- Leads the payload's cable up the axis of a turntable and turns an encoder ring at its lower end.
- Datum: the top face of the table's centre hub; z up, in mm.
- Hub: 40 bore from z 0 to −27. The tube must stay fixed in it.
- Below the hub the way is 50 wide.
- Encoder ring: 40 bore, from z −101 to −119, held by two M4 set screws at z −115. Its reader stands 0.2 off the rim, so it must run true.
- Cable socket: a rubber bung, 32 across and 20 long, pushed in from above, its top at z 1.
- Rain falls on the top and must not stand round the socket.
- Motion: 175 degrees each way at 5 rpm, with little load.
- 20 a year.

The encoder's 0.2 mm gap decides how this is made. The seat in the hub and the seat for the ring are turned in one chucking, so the ring runs true to the hub. The load is small, so I use aluminium 6061-T6.

The tube is 120 mm long below the hub's face and ends 1 mm under the encoder ring. Its upper 26 mm measure 40.08 mm and press into the hub. The rest is 39.97 mm, so it passes through the hub first and the ring slides on.

A 30 mm bore squeezes the 32 mm bung and leaves a 5 mm wall for the set screws to bear on.

A collar, 54 mm across and 4 mm high, stops the tube on the hub. A slot 5 mm wide and 3 mm deep crosses the collar. Its floor is level with the bung's top at z 1, so rain runs off on both sides.

The model, in CadQuery:

```python
"""Cable tube. Pressed into the hub; its lower end carries the encoder ring."""

import cadquery as cq

CENTRE_H = 11
CENTRE_DEPTH = 16
CABLE_TUBE_D, CABLE_BORE, COLLAR_D, COLLAR_T, CABLE_TUBE_LENGTH, TUBE_PRESS = 40, 30, 54, 4, 120, 0.08
DRAIN_W, DRAIN_DEPTH = 5, 3  # across the collar, level with the socket's bung

tight, slip, seat = CABLE_TUBE_D + TUBE_PRESS, CABLE_TUBE_D - 0.03, -CENTRE_H - CENTRE_DEPTH

# Half the section, chamfers included
tube = (
    cq.Workplane("XZ")
    .polyline([
        (CABLE_BORE / 2, 1 - CABLE_TUBE_LENGTH),
        (CABLE_BORE / 2 + 1, -CABLE_TUBE_LENGTH),
        (slip / 2 - 1, -CABLE_TUBE_LENGTH),
        (slip / 2, 1 - CABLE_TUBE_LENGTH),
        (slip / 2, seat),
        (tight / 2, seat + 1),
        (tight / 2, 0),
        (COLLAR_D / 2, 0),
        (COLLAR_D / 2, COLLAR_T - 1.5),
        (COLLAR_D / 2 - 1.5, COLLAR_T),
        (CABLE_BORE / 2 + 2, COLLAR_T),
        (CABLE_BORE / 2, COLLAR_T - 2),
    ])
    .close()
    .revolve(360, (0, 0, 0), (0, 1, 0))
)

drain = (
    cq.Workplane("XY", origin=(0, 0, COLLAR_T - DRAIN_DEPTH))
    .box(COLLAR_D + 2, DRAIN_W, DRAIN_DEPTH + 1, centered=(True, True, False))
)

result = tube.cut(drain)
```
